A small thermo-hygrometer, 52 mm wide, 39 mm high and 15 mm thick at 30 g, must hang inside a cabinet door and be read through its clear panel. Take the door's back face and the flat underside of its top bar as datums. The underside is free for 12 mm forward of the back face; there a lip begins that hangs down 10 mm. The panel's inner face is at 13.5 mm. The instrument's top belongs 27 mm below the bar, with its face 1 mm behind the panel. Two 2.9 mm tapping screws enter the bar 6 mm from the back face and 30 mm apart. Once a year the user takes the instrument out by hand to change its cell, and 1,000 doors are built a year.

The instrument is light and must come out without tools, so a spring clip in one piece will do. Stainless 304 sheet of 0.8 mm is springy and needs no coating. Laser cutting and four main bends suit 1,000 a year.

A 40 mm wide flange takes the two screws. The neck drops from it 0.5 mm behind the door's lip, then turns back over the instrument, down behind it and forward underneath. The display stays uncovered.

The jaws are 39.6 mm apart at the back, but the lower one is bent up by 5°. At its tip the gap is about 38.3 mm, so the 39 mm case is pinched by about 0.7 mm. The instrument slides in and out sideways. Ears at both ends of each jaw flare by 35° to guide it in. The clip is 16 mm wide; the neck is 22 mm wide and narrows to it just above the upper jaw.

The model, in build123d:

```python
"""Holder."""

from math import radians, tan
from build123d import *

CLEAR_D = 3.4
SHEET_T = BEND_R = 0.8
METER_H = 39
METER_T = 15
METER_DROP = 27
HOLDER_W, CLIP_W = 22, 16
EAR_W, EAR_L, EAR_ANGLE = 8, 3, 35  # both jaws flare by 2 to each side, where the hygrometer slides in
SHOULDER = 3.5  # above the upper jaw, the neck narrows to the clip
HOLDER_PLAY, JAW_ANGLE = 0.6, 5  # the clip is wider than the hygrometer, and its lower jaw is bent in to press
HOLDER_PINCH = 0.35  # the share of the squeeze that the upper jaw gives
HOLDER_NECK, HOLDER_REACH = 11.5, 12.5  # from the door's back: to the neck, to the hygrometer's face
HOLDER_SCREWS, HOLDER_SCREW_V = (-15, 15), 6  # beside the neck, and from the door's back
FLANGE_W, FLANGE_R = 40, 2


def holder_line():
    """The holder's centre line (y, z) from the door's back and the underside of its top bar: flange, neck, clip."""
    m = SHEET_T / 2
    flange, neck, back = -m, m - HOLDER_NECK, METER_T - HOLDER_REACH + m
    top = m - METER_DROP - HOLDER_PINCH
    bottom = top - METER_H - HOLDER_PLAY - SHEET_T
    tip = bottom + (back + HOLDER_REACH) * tan(radians(JAW_ANGLE))
    return [(0, flange), (neck, flange), (neck, top), (back, top), (back, bottom), (-HOLDER_REACH, tip)]


*_, neck, top, root, tip = [Vector(0, y, z) for y, z in holder_line()]
jaw = (tip - root).normalized()
with BuildPart() as holder:
    with BuildSketch(Plane.YZ):
        with BuildLine() as line:
            FilletPolyline(*holder_line(), radius=BEND_R + SHEET_T / 2)
        trace(line.line, line_width=SHEET_T)
    extrude(amount=HOLDER_W / 2, both=True)
    with BuildSketch(Plane.XY.offset(neck.Z + SHOULDER)):
        Rectangle(HOLDER_W, METER_H)
        Rectangle(CLIP_W, METER_H, mode=Mode.SUBTRACT)
    extrude(amount=-2 * METER_H, mode=Mode.SUBTRACT)
    for middle, way in (((neck + top) / 2, Vector(0, -1, 0)), (tip - jaw * EAR_W / 2, -jaw)):
        with BuildSketch(Plane(middle, (1, 0, 0), way)):
            with BuildLine() as ear:
                bend = JernArc((CLIP_W / 2, 0), (1, 0), BEND_R + SHEET_T / 2, EAR_ANGLE)
                PolarLine(bend @ 1, EAR_L, EAR_ANGLE)
            trace(ear.line, line_width=SHEET_T)
            mirror(about=Plane.YZ)
        extrude(amount=EAR_W / 2, both=True)
    with BuildSketch():  # hidden behind the door's lip
        RectangleRounded(FLANGE_W, HOLDER_NECK - BEND_R - SHEET_T, FLANGE_R, align=(Align.CENTER, Align.MAX))
        with Locations(*[(x, -HOLDER_SCREW_V) for x in HOLDER_SCREWS]):
            Circle(CLEAR_D / 2, mode=Mode.SUBTRACT)
    extrude(amount=-SHEET_T)

result = holder.part
```
